Where two lengths of busbar trunking join, the 0.6 mm steel front plate is notched for a plug-on contact block, and a part is needed in and behind the notch to steady four live bars at up to 70 °C, limit their travel and insulate them. From the casing's end, centreline and front face, the notch is 74 mm wide up to 19.5 mm, 66 mm up to 52 mm, 55 mm up to 57.5, 59 mm up to 62.5 and 43 mm up to 68.5; the 4 mm bars lie 6.6 mm deep at 15 mm pitch, in 10.2 mm channels of a rail 57.2 mm wide with ribs and outer walls 2.5 mm deep (4 mm at the outer wall beside the neutral), and their 5 mm wide contact clips end at 43.5 mm and may travel 1.5 mm. Two earthed steel sleeves of 11 mm stand at 76, ±34.5 mm, down to the casing's back at 18.9 mm, and must be kept in place; a seal presses on the plate at 90.5 mm, which needs backing, and two ends a length make 40,000 a year.

One moulding can do all these jobs, because they lie within 50 mm along the run. Glass-filled PA6 stays stiff beside bars at 70 °C and insulates. It must be a flame-retardant V-0 grade, because it holds live bars.

A 1.6 mm plate fills the space between front plate and rail, with 0.3 mm over the ribs. On it a 0.6 mm pad sits flush in the notch with 0.2 mm of play. The pad follows the notch's 55 mm waist, so it cannot slide along the run.

Two combs reach down astride the bars, with slots 4.4 mm wide at the top. The front comb starts at 45 mm, just 1.5 mm beyond the clips, and its slots are narrower than the clips, so it stops them.

Each sleeve stands only 0.4 mm from the rail. Its cradle is therefore open on that side and holds it from the outside. Thin screens inside the rail's outer walls lengthen the air path from the outer bars to the sleeves.

Under the seal a 0.2 mm bearer leaves 0.1 mm to the ribs, so the front plate is backed almost at once.

The model, in CadQuery:

```python
"""End insulator. Its origin lies on the casing's front face, between the two bolts that run through the sleeves; the bars end toward -X.
Places along the run are given from the joint's middle, 2 mm beyond the casing's end."""

from math import radians, tan
import cadquery as cq

POLES, POLE_PITCH = 4, 15
BOLT_X = 78
BOLT_Y = 34.5
DRAFT = 1
DEEP_DRAFT = 0.6
DOME_DRAFT = 30
PLAY, ROOT_R, CORNER_R = 0.2, 0.4, 0.5  # the play of mouldings, and their radii at roots and in upright corners
CASING_D = 27.5
LIP_H = 8
SHEET = 0.6
WINDOW_R = 1
NOTCH = [(21.5, 37), (54, 33), (59.5, 27.5), (64.5, 29.5), (70.5, 21.5)]  # each step: its end from the joint's middle, its half width
NOTCH_R = 0.6
BAR_T, BAR_END = 4, 29.5
BAR_H, BAR_R = 10, 0.5
RIDER_L = 16
BAR_FLOAT = 1.5  # room at each end for a bar to grow in the casing
RAIL_TOP = -2.5
RAIL_WALL = 1
CHANNEL_W = 10.2
RAIL_FLOOR = 2.2
RAIL_PLAY, RAIL_ROOM = 0.2, 0.3  # bars slide in the rail, and the rail under what holds it down
INSULATOR_X, TOOTH_T = 49.5, 2.5
INSULATOR_END, COMB_END, CRADLE_D, CRADLE_BORE, CRADLE_Y, TOOTH_TIP = 97, 86, 14.8, 11.3, 31, -13.5
BEARER_L, BEARER_W, BEARER_H = 6, 38, 0.2
DIMPLES, DIMPLE_W = [(54, 4), (63.5, 10)], 7  # middle and length of the pockets between the poles
RIB_T = 1.2
SLIDE_PLAY = 0.1
JOINT_L = 200
BEAD_L = 15
BACK_Z = LIP_H - CASING_D
RAIL_BACK = BACK_Z + SHEET
SEAT_Z = RAIL_BACK + RAIL_FLOOR
BAR_TOP = SEAT_Z + SLIDE_PLAY + BAR_H
OVER_RAIL = RAIL_TOP + RAIL_ROOM
RAIL_W = (POLES - 1) * POLE_PITCH + CHANNEL_W + 2 * RAIL_WALL
POLE_YS = [((POLES - 1) / 2 - k) * POLE_PITCH for k in range(POLES)]
BEAD_X = (JOINT_L - BEAD_L) / 2
FROM_LEFT = (False, True)


def level(z, x=0):
    """The plane at that height over the casing's front face."""
    return cq.Workplane("XY", origin=(x, 0, z))


def roots_at(body, z):
    """The inside corners that lie flat at that height, all within the plate's outline."""
    y = BOLT_Y + CRADLE_D / 2
    return body.edges(cq.selectors.BoxSelector((front + 0.01, -y, z - 0.01), (comb + ROOT_R, y, z + 0.01)))


def notch_points(start, inset=0):
    """The stepped notch from x = start inward, measured from the joint's middle."""
    steps = [step for step in NOTCH if step[0] > start]
    half, x = [], start
    for (end, width), (_, following) in zip(steps, [*steps[1:], (0, 0)]):
        end += inset if following > width else -inset
        half += [(x, inset - width), (end, inset - width)]
        x = end
    return [*half, *[(u, -v) for u, v in reversed(half)]]


front, comb, rear, wall = INSULATOR_X - BOLT_X, COMB_END - BOLT_X, INSULATOR_END - BOLT_X, RAIL_W / 2 - RAIL_WALL
stop, fork = BAR_END + RIDER_L + BAR_FLOAT - BOLT_X, BAR_TOP + RAIL_PLAY - TOOTH_TIP

plate = (
    level(OVER_RAIL, front)
    .box(rear - front, 2 * BOLT_Y + CRADLE_D + 2 * RIB_T, -SHEET - OVER_RAIL, centered=(False, True, False))
    .edges("|Z")
    .fillet(TOOTH_T)
)

# keys into the casing's notch
outline = notch_points(INSULATOR_X, PLAY)
notch = cq.Sketch().polygon([*outline, outline[0]]).vertices("not <X").fillet(NOTCH_R)
pad = level(-SHEET, -BOLT_X).placeSketch(notch).extrude(SHEET)
for x, length in DIMPLES:
    pad = pad.cut(
        level(-SHEET, x - BOLT_X)
        .rarray(1, POLE_PITCH, 1, POLES - 1)
        .rect(length, DIMPLE_W)
        .extrude(SHEET)
        .edges("|Z")
        .fillet(NOTCH_R)
    )
insulator = roots_at(plate.union(pad), -SHEET).fillet(PLAY)

# two combs astride the bars; the front one stands ahead of the plate, and stops the riders, the bars' contact clips
front_comb = (
    level(0, stop)
    .rarray(1, POLE_PITCH, 1, POLES)
    .rect(front - stop + PLAY, CHANNEL_W - 2 * PLAY, centered=FROM_LEFT)
    .extrude(TOOTH_TIP, taper=DRAFT)
)
rear_comb = (
    level(OVER_RAIL, comb - TOOTH_T)
    .rarray(1, POLE_PITCH, 1, POLES)
    .rect(TOOTH_T, CHANNEL_W - 2 * PLAY, centered=FROM_LEFT)
    .extrude(TOOTH_TIP - OVER_RAIL, taper=DRAFT)
)
slots = (
    cq.Sketch()
    .push([(y, TOOTH_TIP + fork / 2) for y in POLE_YS])
    .trapezoid(BAR_T + 2 * RAIL_PLAY + 2 * fork * tan(radians(DRAFT)), fork, 90 - DRAFT)
)
forks = (
    cq.Workplane("YZ", origin=(-BOLT_X, 0, 0))
    .placeSketch(slots)
    .extrude(2 * BOLT_X)
    .edges("|X and >Z")
    .fillet(BAR_R)
)
insulator = insulator.union(front_comb).union(rear_comb).cut(forks)

# cradles for the steel sleeves
cradle = (
    cq.Sketch()
    .push([(0, BOLT_Y)])
    .circle(CRADLE_D / 2)
    .reset()
    .rect(CRADLE_D, 2 * CRADLE_Y, mode="s")
    .clean()
    .vertices("<Y")
    .fillet(CORNER_R)
)
cradles = (
    level(OVER_RAIL)
    .placeSketch(cradle, cradle.moved(cq.Location((0, 0, 0), (0, 0, 1), 180)))
    .extrude(RAIL_BACK - OVER_RAIL, taper=DEEP_DRAFT)
)

# screens between the outer bars and the sleeves
screens = (
    level(OVER_RAIL, front - TOOTH_T / 2)
    .rarray(1, 2 * (wall - ROOT_R) - RAIL_WALL, 1, 2)
    .rect(comb - front, RAIL_WALL, centered=FROM_LEFT)
    .extrude(BAR_TOP - OVER_RAIL, taper=DRAFT)
)
insulator = roots_at(insulator.union(cradles).union(screens), OVER_RAIL).fillet(ROOT_R)

# a bearer on the rail's ribs backs the front plate under the joint's seal
bearer = (
    level(OVER_RAIL, BEAD_X - BOLT_X)
    .placeSketch(cq.Sketch().rect(BEARER_L, BEARER_W).vertices().fillet(WINDOW_R))
    .extrude(-BEARER_H, taper=DOME_DRAFT)
)
bores = (
    level(-SHEET)
    .pushPoints([(0, -BOLT_Y), (0, BOLT_Y)])
    .circle(CRADLE_BORE / 2)
    .extrude(RAIL_BACK + SHEET, taper=-DEEP_DRAFT)
)

result = insulator.union(bearer).cut(bores)
```
